Job: hold an echo sounder at the bottom of a survey boat's instrument well, and close the well there so that the water runs smoothly past.

The well is a tube of 180 mm bore, and the part must go down it from above. Four rods, 8 mm thick with M5 threads in their lower ends, come down at (±30, ±29) from the well's axis and end on the part's top face. The sounder weighs 240 g. Its body is 50 mm across and its face stands 6 mm below its mounting flange, which has four holes for M3 screws, 32 mm from the axis, on the x and y lines. The face has to finish flush with the part's underside.

It lives in salt water. A wave may press on it with 25 N, up or down. Yearly need: 120.

The sounder itself sets the thickness: its face stands 6 mm below its flange, so a 6 mm disc makes it flush. A diameter of 178 leaves 1 mm all round in the well.

Loads are small, so corrosion decides the material. Acetal doesn't corrode, hardly swells in water and holds a thread. A disc with holes is cut by laser from sheet, then drilled and tapped.

The middle hole is 50.4 mm, 0.2 a side round the body. Four M3 threads run right through, so they are twice as long as the screw is thick. That spares loose nuts under water.

The rods' screws come from below. Their holes are 5.5 mm with 90° countersinks, 11.2 across, so that the heads lie flush and don't trip the flow in front of the sounder. The countersinks go 2.9 mm deep, which leaves 3.1 mm under each head.

The part in FreeCAD (millimetres):

```python
"""Sounder carrier. Closes the well flush with the keel, and holds the transducer."""

import FreeCAD as App
import Part
from FreeCAD import Vector
from math import cos, radians, sin

SIDES = (-1, 1)
CLEAR = {3: 3.4, 4: 4.5, 5: 5.5, 6: 6.6}  # clearance holes of metric screws


def both(points):
    """Starboard points with their port twins."""
    return [(side * x, *rest) for x, *rest in points for side in SIDES]


def grid(x, y):
    return both([(x, -y), (x, y)])


def circle(radius, count, start=0):
    return [(radius * cos(radians(start + 360 * k / count)), radius * sin(radians(start + 360 * k / count))) for k in range(count)]


ROD_PLACES = grid(30, 29)
CARRIER_T = 6
CARRIER_D = 178
TRANSDUCER_D, TRANSDUCER_SCREWS = 50, circle(32, 4)
CARRIER_SINK = 11.2

carrier = Part.makeCylinder(CARRIER_D / 2, CARRIER_T)
carrier = carrier.cut(Part.makeCylinder(TRANSDUCER_D / 2 + 0.2, CARRIER_T + 2, Vector(0, 0, -1)))
for x, y in TRANSDUCER_SCREWS:
    carrier = carrier.cut(Part.makeCylinder(3 / 2, CARRIER_T + 2, Vector(x, y, -1)))
for x, y in ROD_PLACES:
    carrier = carrier.cut(Part.makeCylinder(CLEAR[5] / 2, CARRIER_T + 2, Vector(x, y, -1)))
    carrier = carrier.cut(Part.makeCone(CARRIER_SINK / 2, 0, CARRIER_SINK / 2, Vector(x, y, 0)))

result = carrier
Part.show(result)
```
